Six heads and a voice coil turn together on one part inside a disk drive. Heights go down from the pivot cartridge's flange, 8.5 mm wide, which the part seats against; the cartridge's sleeve is 6.97 mm. Three disks, each 0.8 mm thick at 2.2 mm pitch, lie between 1.025 and 6.225 mm. Their edges come within 5.57 mm of the pivot's axis. A head's 2 mm boss is swaged in 21 mm from the pivot, one for each disk face. The coil lies opposite, 2 mm thick from 0.425 mm down, spreading ±25° to a radius of 20.7 mm. Two stops of 4.6 mm diameter stand 16.3 mm from the pivot, ±61.4° from the coil's middle position, and must allow 37° of swing. A latch hook catches the part at a radius of 21.5 mm. The whole, with a coil of 0.71 g and heads of 0.04 g each, has to balance about the pivot. A tight cost target applies at 1,000,000 a year.

Three disks need four arms: one in each gap and one outside each end. Each arm is 0.65 mm thick, which leaves 0.375 mm to the disk on either side.

Arms this thin are hard to cast, and milling the whole shape from bar costs more machine time on every piece. So the block is die-cast solid in aluminium A380. It is then bored to 7 mm, faced for the flange, and slit from that face with three 1.55 mm slots. All four arms so take their height from one seat.

The arms taper towards the 2 mm swage holes. Holes of 3 and 2.5 mm lighten them, to balance the heads' side against the coil. Behind the pivot a fork holds the coil between two legs. The legs' straight outer edges meet the stops, and a 0.7 mm barb at each end gives the latch something to catch. Upright walls would drag in the die, so the fork's have the hub's 1° of draft, inside and out, both ways from mid-thickness. That takes only 0.017 mm off each side at the faces, and nothing at mid-thickness, where the legs meet the stops.

CAD program (CadQuery, mm):

```python
"""Arm block. The comb of four arms, whose holes balance it against the coil in its fork.
The pivot's axis is x = y = 0. The flange seats on the top face, at z = 8.925; the brief's heights go down from there."""

from math import cos, radians, sin, sqrt, tan
import cadquery as cq


def polar(r, angle, about=(0, 0)):
    return (about[0] + r * cos(radians(angle)), about[1] + r * sin(radians(angle)))


def mirrored(half):
    """A closed list of corners from the half that lies at +y."""
    return [*half, *[(x, -y) for x, y in reversed(half)]]


def inset(corners, depth):
    """A closed list of corners, anticlockwise, with every side moved in by the depth."""
    points = [complex(*corner) for corner in corners]
    ways = [(b - a) / abs(b - a) for a, b in zip(points, points[1:] + points[:1])]
    moved = [p + depth * (w1 - w0) / (w0.conjugate() * w1).imag for p, w0, w1 in zip(points, ways[-1:] + ways, ways)]
    return [(p.real, p.imag) for p in moved]


OUTER_DRAFT = 1
DISK_T = 0.8
SPACER_T = 1.4
DISKS = 3
DISK_PITCH = DISK_T + SPACER_T
DISK_ZS = [2.7 + i * DISK_PITCH for i in range(DISKS)]
HUB_R, SLOT_ROOT_R, CARTRIDGE_D, ARM_ROOT, ARM_TIP_R, ARM_T = 5, 5.05, 7, 3.6, 2.1, 0.65
SWAGE_X = 21
SWAGE_D = 2
ARM_HOLES = [(9, 3), (14.5, 2.5)]
ARM_Z0, ARM_Z1 = DISK_ZS[0] - (SPACER_T + ARM_T) / 2, DISK_ZS[-1] + DISK_T + (SPACER_T + ARM_T) / 2
SLOT_T = DISK_PITCH - ARM_T
SLOT_ZS = [ARM_Z0 + ARM_T + i * DISK_PITCH for i in range(DISKS)]
COIL_Z = 6.5
COIL_T = 2
COIL_R = 20.7
COIL_HALF = 25
COIL_EDGE = 1
FORK_L, FORK_EDGE, BARB_L, BARB_H = 21.2, 2.7, 2.2, 0.7


def make_coil(grow=0):
    """The voice coil's outer shape; it lies behind the pivot, toward -x."""
    edge, r, x = COIL_EDGE + grow, COIL_R + grow, grow - 6
    inner = (x, edge / cos(radians(COIL_HALF)) - x * tan(radians(COIL_HALF)))
    outer = polar(edge, 90 - COIL_HALF, polar(sqrt(r**2 - edge**2), 180 - COIL_HALF))
    return (
        cq.Workplane("XY", origin=(0, 0, COIL_Z))
        .moveTo(inner[0], -inner[1])
        .lineTo(*inner)
        .lineTo(*outer)
        .threePointArc((-r, 0), (outer[0], -outer[1]))
        .close()
        .extrude(COIL_T)
        .edges("|Z")
        .fillet(1.5)
    )


def make_arm_casting():
    mid = COIL_Z + COIL_T / 2
    leg = [polar(e, 90 - COIL_HALF, polar(r, 180 - COIL_HALF))
           for e, r in ((FORK_EDGE, 0), (FORK_EDGE, FORK_L - BARB_L), (FORK_EDGE + BARB_H, FORK_L), (COIL_EDGE, FORK_L))]
    # The die parts at mid-thickness: from there the fork narrows to both faces, and the coil's bed in it widens
    lean = COIL_T / 2 * tan(radians(OUTER_DRAFT))
    fork, bed = [], []
    for z, depth in ((0, lean), (COIL_T / 2, 0), (COIL_T, lean)):
        plate = cq.Workplane("XY", origin=(0, 0, COIL_Z)).polyline(inset(mirrored(leg), depth)).close().extrude(COIL_T)
        for sections, solid in ((fork, plate), (bed, make_coil(0.05 + depth))):
            sections.append(solid.faces("<Z").wires().translate((0, 0, z)).val())
    casting = cq.Workplane(obj=cq.Solid.makeLoft(fork, True)).cut(cq.Solid.makeLoft(bed, True))

    tip_x = SWAGE_X + ARM_TIP_R
    plan = (
        cq.Sketch()
        .polygon([(0, -ARM_ROOT), (tip_x, -ARM_TIP_R), (tip_x, ARM_TIP_R), (0, ARM_ROOT), (0, -ARM_ROOT)])
        .vertices(">X")
        .fillet(1.5)
        .reset()
    )
    middle = cq.Workplane("XY", origin=(0, 0, mid))
    for z in (ARM_Z0, ARM_Z1):
        hub = middle.circle(HUB_R).extrude(z - mid, taper=OUTER_DRAFT)
        blade = middle.placeSketch(plan).extrude(z - mid, taper=OUTER_DRAFT)
        casting = casting.union(hub.union(blade))
    return casting


arm = make_arm_casting()

slot = (
    cq.Workplane("XY")
    .box(30, 12, SLOT_T, centered=(False, True, False))
    .cut(cq.Workplane("XY").circle(SLOT_ROOT_R).extrude(SLOT_T))
)
for z in SLOT_ZS:
    arm = arm.cut(slot.translate((0, 0, z)))

for x, d in [(0, CARTRIDGE_D), (SWAGE_X, SWAGE_D), *ARM_HOLES]:
    arm = arm.cut(cq.Workplane("XY", origin=(x, 0, ARM_Z0)).circle(d / 2).extrude(ARM_Z1 - ARM_Z0))

result = arm
```
